Under each motor of a spraying drone, a closed pod holds the motor's driver board. The pod needs a bottom that carries the board and takes its heat to the arm clamp below. Datum: the motor's axis; x outward along the arm.

- Below: an aluminium clamp with a flat top, x = -46 to 46, 64 mm wide. Two pockets in it at (34, ±22.5), 4.5 mm across and 4 mm deep, leave room for the tips of the board's screws.
- Above: the pod's housing, x = -84 to 46, 64 mm wide, with 7 mm corners. Two M3 screws enter it from below at (-78, ±26).
- Four M4 motor screws pass through at (±16, ±27.5).
- The board stands 2 mm above, on M3 screws at (-58, ±22.5) and (34, ±22.5), put in from above.
- Wires rise through a 24 mm opening at (20, 0).
- Thrust: 200 N, through the motor screws.
- 1,200 a year.

The board's heat has to pass down into the clamp, and the pod overhangs the clamp by 38 mm. That calls for a metal plate, and 6061-T6 conducts well and holds threads.

It is 3 mm thick. That gives the board's M3 screws six turns of thread, so no nuts are needed on the side that lies against the clamp. The motor screws squeeze the plate between clamp and housing, so thrust hardly bends it.

The outline matches the housing, 130 x 64 mm, so that the rim seals on a flat face all round. The motor screws have 4.5 mm holes and the housing's screws 3.4 mm.

A flat plate is quickest to laser-cut; only the four threads need a drilling jig. Tumbling takes the burrs off, which matters at the wires' opening.

The part in FreeCAD (millimetres):

```python
"""Pod floor. Carries the motor controller and spreads its heat"""

import FreeCAD as App
import Part
from FreeCAD import Vector

M3_CLEAR = 3.4
M4_CLEAR = 4.5
SIDES = (-1, 1)
CLAMP_FLANGE_Z = (17, 23)
POD_X = (-84, 46)
POD_W = 64
POD_FLOOR_Z = 26
MOTOR_SCREWS = [(a * 16, s * 27.5) for a in SIDES for s in SIDES]
POD_SCREWS = [(-78, s * 26) for s in SIDES]
POD_HOLE_X, POD_HOLE_D = 20, 24  # way of the wires from the tube to the controller
ESC_SCREWS = [(x, s * 22.5) for x in (-58, 34) for s in SIDES]


def holes(places, d, z0, z1):
    return [Part.makeCylinder(d / 2, abs(z1 - z0), Vector(x, y, min(z0, z1))) for x, y in places]


t = POD_FLOOR_Z - CLAMP_FLANGE_Z[1]
part = Part.makeBox(POD_X[1] - POD_X[0], POD_W, t, Vector(POD_X[0], -POD_W / 2, 0))
part = part.makeFillet(7, [e for e in part.Edges if e.BoundBox.ZLength > t / 2])
part = part.cut(
    holes(MOTOR_SCREWS, M4_CLEAR, 0, t)
    + holes(POD_SCREWS, M3_CLEAR, 0, t)
    + holes(ESC_SCREWS, 3, 0, t)
    + holes([(POD_HOLE_X, 0)], POD_HOLE_D, 0, t)
)

result = part
Part.show(result)
```
